The upright column of a 1.5 m reception robot needs a foot that joins it to the base plate and lets it be set plumb.

- The column is a 40 mm square steel tube with 4 mm corner radii, welded to the foot. Its centre is the datum.
- Four M8 bolts rise from the base plate at 55 mm to each side and 50 mm ahead and behind. Each has a levelling nut under the foot and a lock nut on top, both 13 mm across flats.
- Four upright ribs, 3 mm thick, brace the tube. Each reaches 42 mm out from the middle of a tube face and is welded to the foot.
- A battery tray's wall stands 67 mm ahead of the centre, at the foot's height.
- The worst load is a push on the robot's chest: 80 N m, fore and aft, at the foot.
- 24 a year, indoors.

Four nuts carry the foot clear of the base plate, so it has to span from tube to bolts as a plate in bending. I laser cut it from 6.35 mm mild steel, which welds to the tube and is coated with it.

With 80 N m fore and aft, each pair of bolts takes 80 / 0.1 = 800 N, 30 mm from the tube's face. That is 24 N m. The bolts stand outside the tube's 40 mm width, so I count on no more than that width of plate: 89 MPa before the ribs help, against a yield of 235 MPa.

The plate is 140 x 130 mm. The 130 mm leaves 2 mm to the battery tray, and 3 mm beyond the ribs' ends for their welds. All four 9 mm holes lie 15 mm from the edges, so the nuts bear fully.

The tube passes through a 40.3 mm square opening. The socket locates it for welding, and the tube can be welded flush with the underside.

CAD program (CadQuery, mm):

```python
"""Mast foot."""

import cadquery as cq

THICK = 6.35
CLEAR = {3: 3.4, 4: 4.5, 5: 5.5, 6: 6.6, 8: 9}  # clearance holes
MAST = 40
MAST_R = 4
FOOT, FOOT_BOLTS = (140, 130), [(x, y) for x in (-55, 55) for y in (-50, 50)]
MAST_PLAY = 0.3


def panel(w, h, r):
    return cq.Workplane("XY").rect(w, h).extrude(THICK).edges("|Z").fillet(r)


def mast_socket():
    """The tube goes through the foot, and is welded flush with its underside."""
    return panel(MAST + MAST_PLAY, MAST + MAST_PLAY, MAST_R)


result = (
    panel(*FOOT, 12)
    .faces(">Z")
    .workplane(origin=(0, 0, THICK))
    .pushPoints(FOOT_BOLTS)
    .hole(CLEAR[8])
    .cut(mast_socket())
)
```
